In a miniature gear train, this wheel takes the drive from one pinion and passes it to another on its own axis, with which it must turn as one. Heights start at the top of the next wheel below.
- Driving pinion: 9 teeth, module 0.3, 25° pressure angle, shift +0.6, tip Ø3.55 mm, teeth from 0 to 1.1 mm, axis 4.95 mm away. Ratio 24 : 9.
- Own pinion: the same tooth form, its end ground down to Ø3.06 mm. It enters from above.
- Axial room: wheels on the neighbouring axis overlap this one, at 0 and at 1.2 mm.
- Radial room: a well of Ø8.3 mm.
- Torque 0.19 N·m for moments, either way, at up to 750 rpm.
- Greased. Quantity: 1,500 a year.

Between the neighbouring wheels there is 1.2 mm. The wheel takes 0.8 mm and leaves 0.2 mm on each side. At 0.19 N·m the teeth carry 53 N on a 3.6 mm pitch radius, and the flanks see about 2,500 MPa. So the wheel is hobbed in 16MnCr5 and case-hardened.

The centres equal the sum of the standard pitch radii, so the wheel's shift is −0.6, the opposite of its partner's. The tip is Ø7.45.

A plain press fit only 0.8 mm long would be a poor hold for this torque. The hole is broached to the pinion's own tooth form instead, so nine teeth key it. It is 0.02 mm tight on the ground tips, has no play on the flanks and clears the roots. A 120° countersink on the upper side guides the pinion in.

The part in CadQuery (millimetres):

```python
"""Wheel 3, its underside on z = 0, which is at 0.2 mm in the brief's heights."""

from math import acos, cos, pi, radians, sin, tan
import cadquery as cq

MODULE = 0.3  # the fast meshes would have 0.15 to 0.25, but this is the finest hob
PRESSURE_ANGLE, DEDENDUM = 25, 1.25


class Mesh:
    def __init__(self, pinion, wheel, centres, shift, pinion_d, wheel_d, width, backlash):
        self.pinion, self.wheel, self.centres, self.shift = pinion, wheel, centres, shift
        self.pinion_d, self.wheel_d, self.width, self.backlash = pinion_d, wheel_d, width, backlash


class Teeth:
    def __init__(self, count, shift, tip_d, backlash):
        self.count, self.shift, self.tip_d, self.backlash = count, shift, tip_d, backlash


MESHES = {  # the shift is the pinion's, the width the wheel's, and the backlash comes off each tooth
    5: Mesh(10, 28, 5.85, 0.7, 3.9, 8.9, 3.1, 0.008),
    4: Mesh(9, 24, 4.95, 0.6, 3.55, 7.45, 1.8, 0.008),
    3: Mesh(9, 24, 4.95, 0.6, 3.55, 7.45, 0.8, 0.01),
    2: Mesh(7, 27, 4.95, 0.6, 2.9, 8.05, 0.5, 0.01),
    1: Mesh(7, 24, 4.5, 0.6, 2.9, 7.15, 0.5, 0.01)}
STUB_PRESS, STUB_LEAD_IN, SOCKET_SINK = 0.02, 0.1, 120


def polar(r, angle):
    return r * cos(angle), r * sin(angle)


def involute(angle):
    return tan(angle) - angle


def pinion_teeth(n):
    mesh = MESHES[n]
    return Teeth(mesh.pinion, mesh.shift, mesh.pinion_d, mesh.backlash)


def wheel_teeth(n):
    """The wheel has the shift that closes mesh n at its centres."""
    mesh, alpha = MESHES[n], radians(PRESSURE_ANGLE)
    mean = (mesh.pinion + mesh.wheel) / 2
    working = acos(MODULE * mean * cos(alpha) / mesh.centres)
    return Teeth(mesh.wheel, mean * (involute(working) - involute(alpha)) / tan(alpha) - mesh.shift, mesh.wheel_d, mesh.backlash)


def root_d(teeth):
    return MODULE * (teeth.count + 2 * (teeth.shift - DEDENDUM))


def stub_d(teeth):
    """A pinion's teeth are ground down to this where they key it in its wheel."""
    return MODULE * (teeth.count + 2 * teeth.shift)


def half_tooth(teeth, r):
    """Half the angle that an involute tooth takes at radius r."""
    alpha, pitch_r = radians(PRESSURE_ANGLE), MODULE * teeth.count / 2
    roll = acos(min(pitch_r * cos(alpha) / r, 1))
    return (MODULE * (pi / 2 + 2 * teeth.shift * tan(alpha)) - teeth.backlash) / (2 * pitch_r) + involute(alpha) - involute(roll)


def gear_sketch(teeth):
    """Involute teeth with round roots, the first on +x."""
    tip, root = teeth.tip_d / 2, root_d(teeth) / 2
    foot = max(MODULE * teeth.count / 2 * cos(radians(PRESSURE_ANGLE)), root + 0.3 * MODULE)
    middle = (foot + tip) / 2
    foot_half, middle_half, tip_half = [half_tooth(teeth, r) for r in (foot, middle, tip)]
    pitch, heel_r = 2 * pi / teeth.count, (root + foot) / 2
    heel = foot_half * foot / heel_r
    gear = cq.Workplane("XY").moveTo(*polar(heel_r, -heel))
    for k in range(teeth.count):
        a = k * pitch
        gear = (
            gear.lineTo(*polar(foot, a - foot_half))
            .threePointArc(polar(middle, a - middle_half), polar(tip, a - tip_half))
            .threePointArc(polar(tip, a), polar(tip, a + tip_half))
            .threePointArc(polar(middle, a + middle_half), polar(foot, a + foot_half))
            .lineTo(*polar(heel_r, a + heel))
            .threePointArc(polar(root, a + pitch / 2), polar(heel_r, a + pitch - heel))
        )
    return gear.close()


def toothed(teeth, flank):
    """Corners of a toothed outline, the first tooth on +x; flank lists (radius, half angle) from root to tip."""
    side = [(r, -h) for r, h in flank] + [(flank[-1][0], 0)] + flank[::-1]
    return [polar(r, 2 * pi * k / teeth + h) for k in range(teeth) for r, h in side]


def stub_socket(teeth):
    """The broached hole of a wheel: tight on the stub's tips, without play on its flanks, clear of its roots."""
    inner, outer = root_d(teeth) / 2 + 0.35 * MODULE, (stub_d(teeth) - STUB_PRESS) / 2
    return toothed(teeth.count, [(r, half_tooth(teeth, r)) for r in (inner, (inner + outer) / 2, outer)])


n = 3

stub, width = pinion_teeth(n + 1), MESHES[n].width
socket = cq.Workplane("XY").polyline(stub_socket(stub)).close().extrude(width)

result = (
    gear_sketch(wheel_teeth(n))
    .extrude(width)
    .cut(socket)
    .faces(">Z")
    .workplane(origin=(0, 0, width))
    .cskHole(root_d(stub), stub_d(stub) + STUB_LEAD_IN, SOCKET_SINK)
)
```
